- Job: a cam under a robot's turning table that presses an optional travel switch as the table comes round.
- Datum: the table's axis and flat underside; angles count from a stop pin, anticlockwise from above.
- Table: rim radius 280 mm; three M8 threads at radius 259 mm, at -22°, -10° and +8°.
- Stop pin: 40 mm across, hanging down at radius 262 mm. It takes tens of kilonewtons and moves less than 0.2 mm; none of that load may enter this part.
- Switch: roller 10 mm wide, its height uncertain by 2 mm either way, force under 50 N. It must be lifted gently from the rim and stay pressed from -20° to +5°.
- Room: fixed parts begin at radius 296 mm. Inside, a fixed gear case of radius 235 mm reaches up to 10 mm below the underside. A lever passes 25 mm below the underside, and screw heads must clear it too.
- Weld spatter and dust; 1,000 a year.

The roller sets the thickness: 10 mm plus 2 mm of error each way makes 14, so I take 15 mm plate. With M8 heads of 8 mm under it the stack is 23 mm, which clears the lever by 2.

The load is tiny, so mild steel S235 does. The outline is flat and curved, which suits laser cutting; the three 9 mm holes are drilled, and paint protects it.

The outer edge runs at radius 290 mm, 10 proud of the table's rim and 6 short of the fixed parts. It holds that radius from -22° to +6°. At each end a straight ramp climbs from radius 274 over 6°, so the roller meets a slope and not a corner. The inner edge, at radius 242 mm, stays 7 clear of the gear case.

The stop pin passes through the plate. A notch 43 mm wide, open to the inner edge, leaves 1.5 mm all round the pin when the plate sits true. A notch of 41 mm would leave half a millimetre, but the M8 bolts have as much play in their 9 mm holes, so the plate could be fastened against the pin and take its load. Of the 1.5 mm, the bolts' play takes 0.5 and the pin's movement 0.2, and 0.8 remains for errors of holes and threads. Outside the notch 6.5 mm of metal remains to carry the cam's edge, ample for 50 N.

The model, in OpenSCAD:

```openscad
// Swivel dog. z is the table's axis, and the stop pin lies on +x. z = 0 is the plate's lower face; the table's underside lies on z = 15. DOG_BOLTS counts its angles as seen from below.

$fn = 96;

CLEARANCE = 9;  // M8
STOP_PIN_R = 262;
STOP_PIN_D = 40;
DOG_T = 15;
DOG_BOLTS = [-8, 10, 22];
DOG_BOLTS_R = 259;
DOG_FROM = -28;
DOG_SWEEP = 40;
DOG_INNER = 242;
DOG_OUTER = 290;

end = DOG_FROM + DOG_SWEEP;
arc_step = 0.5;
eps = 0.1;

function polar(r, angle) = r * [cos(angle), sin(angle)];

function arc(r, from, to) =
    let (n = ceil(abs(to - from) / arc_step))
    [for (i = [0:n]) polar(r, from + (to - from) * i / n)];

module outline() {
    polygon(concat(
        arc(DOG_INNER, DOG_FROM, end),
        [polar(DOG_OUTER - 16, end)],
        arc(DOG_OUTER, end - 6, DOG_FROM + 6),
        [polar(DOG_OUTER - 16, DOG_FROM)]
    ));
}

// the notch for the stop pin, 1.5 clear all round, more than the bolts' play
module notch() {
    hull()
        for (x = [STOP_PIN_R - STOP_PIN_D, STOP_PIN_R])
            translate([x, 0])
                circle(d = STOP_PIN_D + 3);
}

module dog() {
    difference() {
        linear_extrude(DOG_T)
            difference() {
                outline();
                notch();
            }
        for (angle = DOG_BOLTS)
            rotate(-angle)
                translate([DOG_BOLTS_R, 0, -eps])
                    cylinder(d = CLEARANCE, h = DOG_T + 2 * eps);
    }
}

dog();
```
